A plastic pallet is set by hand on two steel lifting forks and must find the same place every time. Four small locators on the forks do this.

- Each enters a round pocket in the pallet's underside, 28 mm in diameter and 7.5 mm deep.
- It must catch the pocket from 7 mm off centre, and hold the pallet within 1 mm to each side.
- The pallet has to lie on the fork, not on the locator.
- The fork offers one M5 thread through 6 mm of steel. An M5 x 12 countersunk screw is used, with an 11.2 mm head, and nothing may stand above the locator.
- The empty pallet weighs about 5 kg. A side push of 200 N may land on one locator.
- The pallet slides over it daily; it must not rust or shed paint.
- Yearly need: 480.

A cone does the catching and a short straight foot does the holding. The foot is 26 mm in diameter and 2 mm high, which leaves 1 mm all round in the 28 mm pocket. From there the cone narrows to 13 mm at the top, so it still enters a pocket that is 7.5 mm off centre.

Total height is 7 mm. The pocket is 7.5 mm deep, so the pallet rests on the fork with 0.5 mm to spare above the locator. The cone's flank rises at about 38 degrees, steep enough for a 5 kg pallet to slide down into place.

The middle has a 5.5 mm hole, countersunk to 11.2 mm, so the screw head lies flush. The M5 x 12 screw then reaches 5 mm into the fork.

It is turned, drilled and parted from 304 bar, which needs no coating that the pallet could rub off.

The part in CadQuery (millimetres):

```python
"""Fork locator."""

import cadquery as cq

CLEAR = {3: 3.4, 4: 4.5, 5: 5.5, 6: 6.6, 8: 9, 10: 11}
LOCATOR = (26, 13, 2, 7)
LOCATOR_SINK = 11.2  # for an ISO 10642 M5 head

foot, tip, upright, h = LOCATOR
locator = (
    cq.Workplane("XZ")
    .polyline([(0, 0), (foot / 2, 0), (foot / 2, upright), (tip / 2, h), (0, h)])
    .close()
    .revolve(360, (0, 0), (0, 1))
    .faces(">Z")
    .workplane(origin=(0, 0, h))
    .cskHole(CLEAR[5], LOCATOR_SINK, 90)
)

result = locator
```
